Corner post of a steel outdoor housing: it joins two walls, carries a door on one and gives both a sealing face. Datum: the outer corner at the post's foot. The door's wall runs toward -x on y = 0; the end wall runs toward +y on x = 0.

- It stands on the base at z = 0 and carries the roof rail at z = 2,100.
- Seams: the door's at x = -90, the end wall's leaf or panel at y = 150. Each gap is 4 wide, half on each side of the seam.
- Leaves are 25 deep. Their edges press a sponge strip 25 wide and 9 thick, to be squeezed by a third.
- Three hinges at z = 245, 1,350 and 1,850, each with an M8 stud 22 from the seam and 5 mm pegs 21 above and below it.
- Worst pull on one hinge, from a 1,255 wide leaf in wind: 1.5 kN.
- Make 600 a year, for outdoor use.

One folded sheet can be the corner, both door jambs and both sealing faces, with no upright weld in the weather. I use 3 mm S235, laser-cut flat with its hinge holes and bent five times, then painted with the frame.

The outer faces end 2 mm short of each seam, at 88 and 148. From there the sheet steps in to a rebate 31 deep. The leaf fills 25 of that, which leaves 6 mm for the 9 mm sponge: the third asked for. A lip then runs to 25 past the seam, to carry the sponge's width.

The hinge stud lands 68 from the corner, 20 from the fold. A pull of 1.5 kN there bends the 88 mm face with 1,500 x 20 x 68 / 88 = 23 N m. Spread over about 100 mm of height, that is 155 MPa. In 2 mm sheet it would be about 350 MPa, which is why the post isn't as thin as a wall panel. The peg holes are 5.3, for easy fitting.

CAD program (build123d, mm):

```python
"""Corner post right."""

from build123d import *

def grid(us, vs):
    return [(u, v) for u in us for v in vs]


CLEAR = {4: 4.5, 5: 5.5, 6: 6.6, 8: 9, 10: 11, 12: 13.5, 16: 17.5}
BOTH = (-1, 1)
CUT = Mode.SUBTRACT
DOOR_H = 2100
CORNER_FRONT = 90
CORNER_END = 150
FRAME_T = 3
FRAME_R = 5
SEAM = 4
REBATE = 31
LIP = 25
HINGE_ZS = (245, 1350, 1850)
HINGE_STUD_U = 22
HINGE_PEG = 5
HINGE_PEG_Z = 21


def outline(points):
    area = sum(a[0] * b[1] - a[1] * b[0] for a, b in zip(points, [*points[1:], points[0]]))
    with BuildSketch() as sketch:
        Polygon(*(points if area > 0 else points[::-1]), align=None)
    return sketch.sketch


def circles(places, diameter):
    with BuildSketch() as sketch:
        with Locations(*places):
            Circle(diameter / 2)
    return sketch.sketch


def folded(points, thickness, radius=None):
    """Section of bent sheet. The points run along one face, with the metal on their left (on their right if the thickness is negative)."""
    radius = radius or abs(thickness)
    face = [Vector(p) for p in points]
    ways = [(b - a).normalized() for a, b in zip(face, face[1:])]
    lefts = [Vector(-w.Y, w.X) for w in (ways[0], *ways, ways[-1])]
    back = [p + (a + b) * (thickness / (1 + a.dot(b))) for p, a, b in zip(face, lefts, lefts[1:])]
    inside, outside = [], []
    for p, q, a, b in zip(face[1:], back[1:], ways, ways[1:]):
        hollow = a.cross(b).Z * thickness < 0
        inside.append(p if hollow else q)
        outside.append(q if hollow else p)
    sharp = outline([(p.X, p.Y) for p in face + back[::-1]])
    with BuildSketch() as sketch:
        add(sharp)
        for bends, size in ((inside, radius), (outside, radius + abs(thickness))):
            fillet([v for v in sketch.vertices() if any((Vector(v) - p).length < 1e-4 for p in bends)], size)
    return sketch.sketch


def prism(sketch, axis, start, end, mode=Mode.ADD):
    """Extrudes a sketch along X (drawn in y, z), Y (drawn in x, z) or Z (drawn in x, y)."""
    low, high = sorted((start, end))
    plane = {"X": Plane.YZ.offset(low), "Y": Plane.XZ.offset(-high), "Z": Plane.XY.offset(low)}[axis]
    extrude(plane.location * sketch, high - low, dir=plane.z_dir, mode=mode)


def holes(diameter, axis, start, end, places=((0, 0),)):
    prism(circles(places, diameter), axis, start, end, CUT)


def hinge_holes(x, thickness):
    holes(CLEAR[8], "Y", 0, thickness, grid([x], HINGE_ZS))
    holes(HINGE_PEG + 0.3, "Y", 0, thickness, [(x, z + s * HINGE_PEG_Z) for z in HINGE_ZS for s in BOTH])


side = 1
hinged = True

front, end = CORNER_FRONT - SEAM / 2, CORNER_END - SEAM / 2
path = [(CORNER_FRONT + LIP, REBATE), (front, REBATE), (front, 0), (0, 0), (0, end), (REBATE, end), (REBATE, CORNER_END + LIP)]
with BuildPart() as part:
    prism(folded([(-side * x, y) for x, y in path], side * FRAME_T, FRAME_R), "Z", 0, DOOR_H)
    if hinged:
        hinge_holes(side * (HINGE_STUD_U - CORNER_FRONT), FRAME_T)

result = part.part
```
